This is the right side wall of a desktop robot arm's base, which also holds the base down on the bench; 20 are needed a year. Measured from the bench, the base's centreline and the arm's vertical axis: the outer face is 92.5 mm from the centreline, and the wall runs from a front shell's edge 35 mm ahead of the axis to 379 mm behind it. It meets a deck's underside at 168 mm height, then follows a lid's underside, which slopes at 45° from 66.6 mm behind the axis down to 141 mm height, runs level to 354.6 mm, and slopes down again. Two fans blow in through 40 mm openings in the lid, and their air must leave through the sides. Bench clamps need a hold on the outside, within 150 mm of the centreline. The arm can tip the base with 50 N m.

Wall and clamping foot are one piece, so a clamp's force goes through a bend and no weld. I laser-cut 1.5 mm 5052-H32 and bend it once, outward, with a 1.5 mm inside radius; this alloy bends and welds well. The flange lies flat on the bench and is 37.5 mm wide, enough for a clamp's pad, and its corners are rounded to 12 mm because people brush past them.

The top edge follows deck and lid, so both close on it. For the air I cut ten slanted slots, 2.4 mm wide and 41 mm long, and one long slot of 179 × 9 mm. Together they open about 2,570 mm². The two fan openings have 2,513 mm², so even one side passes the flow without a throttle.

The panel is too large to tumble, so its cut edges get a 0.2 mm break. It is powder-coated after welding.

The model, in CadQuery:

```python
"""Right panel."""

import math
import cadquery as cq

EDGE_BREAK = 0.2  # brushed onto sheets that are too large to tumble
SHEET, BEND_R = 1.5, 1.5  # one gauge for base and links, and the inside of its bends
BEND_OUT = BEND_R + SHEET
COVER_T = 1
BASE_W = 185
SEAM_Y = -35
REAR_Y = 379
DECK_Z = 172
DECK_T = 4
FLANGE_W, FLANGE_R = 260, 12
LID_Z, LID_FRONT_Y, LID_CHAMFER = 142, 64, 24
VENTS, VENT_PITCH, VENT_W = 10, 10.4, 2.4
VENT_FOOT, VENT_LEAN, VENT_H = (188.5, 57), 24, 33
LONG_VENT_Y, LONG_VENT_Z, LONG_VENT_R = (109, 288), (41, 50), 3
HALF_W = BASE_W / 2
WALL_TOP = DECK_Z - DECK_T
MITRE = COVER_T * math.tan(math.radians(22.5))  # shift of a corner from one face to the other in a 45 degree bend


def across(edge):
    """Whether an edge runs straight through the thickness of the sheet."""
    return edge.geomType() == "LINE" and abs(edge.Length() - SHEET) < 0.001


def side_wall():
    """The upright part of a side panel; its top edge follows the deck and the lid."""
    under = LID_Z - COVER_T
    foot = LID_FRONT_Y + DECK_Z - LID_Z - MITRE
    crest = REAR_Y - LID_CHAMFER - MITRE
    outline = [
        (SEAM_Y, BEND_OUT),
        (REAR_Y, BEND_OUT),
        (REAR_Y, under - REAR_Y + crest),
        (crest, under),
        (foot, under),
        (foot - WALL_TOP + under, WALL_TOP),
        (SEAM_Y, WALL_TOP),
    ]
    vents = [(VENT_FOOT[0] + VENT_LEAN / 2 + k * VENT_PITCH, VENT_FOOT[1] + VENT_H / 2) for k in range(VENTS)]
    long_vent = (
        cq.Workplane()
        .box(SHEET, LONG_VENT_Y[1] - LONG_VENT_Y[0], LONG_VENT_Z[1] - LONG_VENT_Z[0], centered=False)
        .edges("|X")
        .fillet(LONG_VENT_R)
        .translate((HALF_W - SHEET, LONG_VENT_Y[0], LONG_VENT_Z[0]))
    )
    return (
        cq.Workplane("YZ", origin=(HALF_W - SHEET, 0, 0))
        .polyline(outline)
        .close()
        .extrude(SHEET)
        .edges(cq.selectors.NearestToPointSelector((HALF_W - SHEET / 2, crest, under)))
        .fillet(2 * BEND_R)
        .pushPoints(vents)
        .slot2D(math.hypot(VENT_LEAN, VENT_H), VENT_W, math.degrees(math.atan2(VENT_H, VENT_LEAN)))
        .cutBlind(SHEET)
        .cut(long_vent)
    )


flange = (
    cq.Workplane("XZ", origin=(0, SEAM_Y, 0))
    .moveTo(HALF_W, 2 * BEND_OUT)
    .lineTo(HALF_W, BEND_OUT)
    .tangentArcPoint((HALF_W + BEND_R, SHEET), relative=False)
    .lineTo(FLANGE_W / 2, SHEET)
    .lineTo(FLANGE_W / 2, 0)
    .lineTo(HALF_W + BEND_R, 0)
    .tangentArcPoint((HALF_W - SHEET, BEND_OUT), relative=False)
    .lineTo(HALF_W - SHEET, 2 * BEND_OUT)
    .close()
    .extrude(SEAM_Y - REAR_Y)
    .edges("|Z and >X")
    .fillet(FLANGE_R)
)

panel = flange.union(side_wall())

# The edges between the sheet's two faces and its cuts
result = (
    panel.faces()
    .filter(lambda face: any(across(edge) for edge in face.Edges()))
    .edges()
    .filter(lambda edge: not across(edge))
    .chamfer(EDGE_BREAK)
)
```
